Under each rear arm of a spraying drone hangs a spray head, and this part carries it down through the middle of a running motor. Heights are measured down from the arm's axis. The casting above can be bored to suit from 14 to 30 mm, with an M4 set screw at 22 mm. From 31 to 111 mm the motor's shaft spins round the part with a 20 mm bore, which it must never touch. A two-piece plastic stalk grips it from 142 to 214 mm, with 4 mm pegs from both sides at 178 mm.

An 8 mm hose and a thin cable pass inside. Sideways shaking amounts to 20 N at 340 mm. The set screw meets it 52° to one side of the pegs' axis on the left arm and 52° to the other side on the right. 40,000 a year.

Everything is decided in the 20 mm shaft bore. A tube of 18 mm leaves 1 mm all round, and a 2 mm wall leaves a 14 mm passage for hose and cable.

In 6061-T6 it is stiff enough. With 20 N acting 310 mm below the casting, the stress is 6.2 N·m / 363 mm³ = 17 MPa, and at the shaft's lower end the tube moves about 0.08 mm, well inside the gap.

It is sawn 200 mm long, from the top of the casting's bore to the bottom of the stalk's grip. A 4.2 mm hole right through takes the stalk's pegs, so the head can neither drop nor turn. Near the top there are two more 4.2 mm holes, each through one wall and 52° to either side. Only one is used on each arm, but left and right then share one part. The set screw reaches into the hole, which sets the angle and backs up the adhesive.

The model, in build123d:

```python
"""Nozzle tube. z points up, and z = 0 lies 238 mm below the arm's axis."""

import math
from collections import namedtuple
from build123d import *

ADD = Mode.ADD
CUT = Mode.SUBTRACT
Y = Vector(0, 1, 0)
SIDES = (1, -1)
TAP_DRILL = {3: 2.5, 4: 3.3, 5: 4.2, 6: 5, 8: 6.8}
End = namedtuple("End", "name x z heading pitch lean sweep arm roll rake")
REAR = End("rear", x=-220, z=612, heading=180, pitch=0, lean=4, sweep=52, arm=724, roll=7, rake=18)
QUILL_D, QUILL_WALL, QUILL_TOP, QUILL_SCREW_Z = 18, 2, -14, -22
KNEE_Z = -238
STALK_GRIP = 24
STALK_PIN = 60
STALK_TURN = 180 - REAR.sweep
Bore = namedtuple("Bore", "at along d depth thread reamed", defaults=(0, False))


def polar(r, angle, z=0):
    return Vector(r * math.cos(math.radians(angle)), r * math.sin(math.radians(angle)), z)


def outline(points, plane=Plane.XY, r=0, inset=0):
    if sum(a[0] * b[1] - b[0] * a[1] for a, b in zip(points, [*points[1:], points[0]])) < 0:
        points = points[::-1]
    with BuildSketch(plane) as sketch:
        Polygon(*points, align=None)
        if inset:
            offset(amount=-inset, kind=Kind.INTERSECTION)
        if r:
            fillet(sketch.vertices(), r)
    return sketch.sketch


def turned(profile, plane=Plane.XY, mode=ADD, r=0):
    """Revolves a profile of (radius, height) about the plane's normal."""
    revolve(outline(profile, Plane(plane.origin, plane.x_dir, -plane.y_dir), r), Axis(plane.origin, plane.z_dir), mode=mode)


def ring(outer, inner, z0, z1, plane=Plane.XY, mode=ADD):
    turned([(inner / 2, z0), (outer / 2, z0), (outer / 2, z1), (inner / 2, z1)], plane, mode)


def drill(bores):
    """Drilled holes with their points; a thread is drawn plain at its major diameter."""
    for b in bores:
        r = (TAP_DRILL[b.d] if b.thread else b.d) / 2
        mouth = [(b.d / 2, 0), (b.d / 2, b.thread), (r, b.thread)] if b.thread else [(r, 0)]
        turned([(0, 0), *mouth, (r, b.depth), (0, b.depth + 0.6 * r)], Plane(Vector(b.at), z_dir=Vector(b.along)), CUT)


def peg_bore(angle, z):
    """The casting's set screw reaches into it, and so clocks and carries the tube."""
    return Bore(polar(QUILL_D / 2, angle, z), -polar(1, angle), 4.2, 5)


STALK_BORES = [Bore((0, QUILL_D / 2, STALK_PIN), -Y, 4.2, QUILL_D + 3), *(peg_bore(90 - side * STALK_TURN, QUILL_SCREW_Z - KNEE_Z) for side in SIDES)]

with BuildPart() as part:
    ring(QUILL_D, QUILL_D - 2 * QUILL_WALL, STALK_GRIP, QUILL_TOP - KNEE_Z)
    drill(STALK_BORES)

result = part.part
```
